Inside a greased, rotating planter case, this gear links a fixed 28-tooth gear to a 14-tooth planet 90 mm from it, both module 2 with 20 degree teeth, 10 mm wide. It turns on an 8 mm steel dowel 52 mm from the fixed gear's axis, at about 107 rpm. The pocket is 12 mm deep under a flat lid. Round the fixed gear's axis the lid has a 72 mm hole, filled by a lip seal that lies flush with the lid's inner face. The seal runs on the fixed gear's 62 mm steel seat, whose end stands 1 mm past that face, into the pocket. A beak that jams at mid-stroke puts 2.0 kN on the teeth. Each machine has four, so 600 are made a year.

The centre distance gives the tooth count: 2 × 52 / 2 − 28 = 24. The gear is turned and hobbed from 16MnCr5, then case-hardened, because an idler's teeth are loaded on both flanks and its bore runs straight on the dowel.

The teeth would rub on the seal and strike the fixed gear's seat, since they come within 26 mm of that gear's axis, where the seat reaches 31 mm and the seal 36 mm. An 18 mm boss, 1.2 mm high, therefore runs against the lid outside the seal and holds the teeth off both. It leaves 0.2 mm between teeth and seat, so it must not be made lower.

Boss and teeth together are 11.6 mm long, which leaves 0.4 mm of end play in the pocket. The teeth are 10.4 mm wide and overlap the planet's by 8.8 mm. A jam bends them with 2,000 / (8.8 × 2 × 0.337) = 337 MPa, which the hardened steel can take as a rare load. The bore is 8.05 mm, for a film of grease.

The part in FreeCAD (millimetres):

```python
"""Large idler."""

import math
import FreeCAD as App
import Part
from FreeCAD import Vector

EDGE = 0.5  # lead-in chamfer of turned pieces
MODULE = 2
BACKLASH = 0.15
FIRST_TRAIN = (28, 24, 14)
POCKET = 12


def polar(r, angle):
    return Vector(r * math.cos(math.radians(angle)), r * math.sin(math.radians(angle)), 0)


def revolved(points):
    """A piece turned about z, from its half section (r, z)."""
    section = [Vector(r, 0, z) for r, z in points]
    face = Part.Face(Part.makePolygon(section + section[:1]))
    return face.revolve(Vector(0, 0, 0), Vector(0, 0, 1), 360)


def gear_teeth(module, teeth, backlash):
    """Involute teeth of 20 degrees, a tooth centred on x."""
    pitch = module * teeth / 2
    base, tip, root = pitch * math.cos(math.radians(20)), pitch + module, pitch - 1.25 * module

    def involute(r):
        a = math.acos(min(base / r, 1))
        return math.tan(a) - a

    def half(r):
        return math.degrees((math.pi * module / 2 - backlash) / (2 * pitch) + involute(pitch) - involute(r))

    low, edges = max(base, root + 0.2 * module), []
    flank = (low, 0.6 * low + 0.4 * tip, tip)
    for mid in (360 * k / teeth for k in range(teeth)):
        edges.append(Part.makeLine(polar(root, mid - half(root)), polar(low, mid - half(low))))
        edges.append(Part.Arc(*[polar(r, mid - half(r)) for r in flank]).toShape())
        edges.append(Part.Arc(*[polar(tip, mid + s * half(tip)) for s in (-1, 0, 1)]).toShape())
        edges.append(Part.Arc(*[polar(r, mid + half(r)) for r in flank[::-1]]).toShape())
        edges.append(Part.makeLine(polar(low, mid + half(low)), polar(root, mid + half(root))))
        edges.append(Part.makeLine(polar(root, mid + half(root)), polar(root, mid + 360 / teeth - half(root))))
    return Part.Face(Part.Wire(edges))


def tip_d(teeth):
    return MODULE * (teeth + 2)


def make_large_idler():
    teeth = FIRST_TRAIN[1]
    hub, bore, tip = 18 / 2, 8.05 / 2, tip_d(teeth) / 2
    shoulder, top = 1.2, POCKET - 0.4
    blank = revolved([
        (hub - EDGE, 0),
        (hub, EDGE),
        (hub, shoulder),
        # the rim and its chamfer run on past the tooth tips
        (tip + EDGE, shoulder),
        (tip + EDGE, top - 2 * EDGE),
        (tip - EDGE, top),
        (bore + EDGE, top),
        (bore, top - EDGE),
        (bore, EDGE),
        (bore + EDGE, 0),
    ])
    # the seam of the blank lies in a tooth gap
    blank = blank.rotated(Vector(0, 0, 0), Vector(0, 0, 1), 180 / teeth)
    gear = gear_teeth(MODULE, teeth, BACKLASH).extrude(Vector(0, 0, POCKET))
    return blank.common(gear).removeSplitter()


result = make_large_idler()
Part.show(result)
```
